We need the first wheel of a servo's gear train, driven by the motor's pinion: 9 teeth, module 0.3, 20°, profile shift +0.4, 2 mm long, centres 9.0 mm apart, ratio 5.67:1. The moulded seats can bring the centres 0.06 mm closer.

The wheel sits on a steel pinion and must turn with it. That pinion has 11 teeth, module 0.3, shift +0.4, turned down to 3.6 mm across the tips over its lowest 1.1 mm; full teeth start above. Call that step Z 0. A brass flange 6.5 mm across lies below at Z -1.1, and another wheel turns above at Z 0.6. The gear floats up by 0.2 mm. The wheel passes on at most 74 mN·m at up to 3000 rpm, greased. Yearly need: 50,000.

The ratio gives 51 teeth, with a shift of -0.4 to match the pinion at 9.0 mm. The force on them is only 0.074 / 0.00765 = 9.7 N, so a plain brass disc 1 mm thick is enough. It leaves 0.1 mm over the flange, and 0.4 mm under the wheel above when the gear floats up.

The teeth are thinned by 0.07 mm. With 0.01 mm on the pinion that lets the centres close by 0.11 mm before the flanks bind, against the 0.06 mm expected. I take it from the wheel so that the small pinion keeps its tooth tips. The tips touch the roots sooner, after 0.25 x 0.3 = 0.075 mm. That still covers the 0.06 mm, but leaves only 0.015 mm for runout and an oversize tip diameter.

The hole is broached with the pinion's own tooth form, 0.02 mm tight on the tips. The press fit only holds the wheel in place; the torque goes through the teeth. A 2.9 mm pilot drilled first leaves a little room at the pinion's roots. The blank is turned from bar and hobbed.

CAD program (build123d, mm):

```python
"""First wheel; its underside is on z = 0, and its top, at z = 1, meets the pinion's step (the brief's Z 0)."""

import math
from typing import NamedTuple
from build123d import *

class Gear(NamedTuple):
    module: float
    teeth: int
    shift: float
    width: float
    backlash: float = 0.01  # most of it comes off the wheels, so that the pinions keep a land on their tips
    pressure: float = 20

    @property
    def pitch_r(self):
        return self.module * self.teeth / 2

    @property
    def tip_r(self):
        return self.pitch_r + self.module * (1 + self.shift)

    @property
    def root_r(self):
        return self.pitch_r - self.module * (1.25 - self.shift)


SHIFT = 0.4
WHEEL_1 = Gear(0.3, 51, -SHIFT, 1, 0.07)
PINION_1 = Gear(0.3, 11, SHIFT, 3.9)
STUB_1 = (3.6, 1.1)
PILOT_1 = 2.9
PRESS = 0.02


def level(z):
    return Plane.XY.offset(z)


def teeth(gear, tip_r=None, root_r=None, z=0.0):
    """Involute teeth with round roots, the first one on +X; tip_r and root_r cut them short."""
    tip_r, root_r = tip_r or gear.tip_r, root_r or gear.root_r
    alpha = math.radians(gear.pressure)
    base_r = gear.pitch_r * math.cos(alpha)
    thick = gear.module * (math.pi / 2 + 2 * gear.shift * math.tan(alpha)) - gear.backlash
    start_r = max(root_r + 0.35 * gear.module, base_r)
    radii = [start_r + (tip_r - start_r) * (k / 4) ** 1.5 for k in range(5)]

    def half(r):
        roll = math.acos(min(1, base_r / r))
        return thick / (2 * gear.pitch_r) + math.tan(alpha) - alpha - math.tan(roll) + roll

    def at(r, angle):
        return r * math.cos(angle), r * math.sin(angle)

    step = 2 * math.pi / gear.teeth
    with BuildSketch(level(z)) as plan:
        with BuildLine():
            for mid in (k * step for k in range(gear.teeth)):
                for side in (-1, 1):
                    Spline(*[at(r, mid + side * half(r)) for r in radii])
                ThreePointArc(at(tip_r, mid - half(tip_r)), at(tip_r, mid), at(tip_r, mid + half(tip_r)))
                ThreePointArc(at(start_r, mid + half(start_r)), at(root_r, mid + step / 2), at(start_r, mid + step - half(start_r)))
        make_face()
    return plan.sketch


def toothed_hole(gear, stub, pilot):
    """Takes a pinion's stub, tight on the tips of its teeth."""
    return teeth(gear, tip_r=(stub[0] - PRESS) / 2, root_r=pilot / 2)


with BuildPart() as wheel:
    extrude(teeth(WHEEL_1), WHEEL_1.width, dir=(0, 0, 1))
    extrude(toothed_hole(PINION_1, STUB_1, PILOT_1), WHEEL_1.width, dir=(0, 0, 1), mode=Mode.SUBTRACT)

result = wheel.part
```
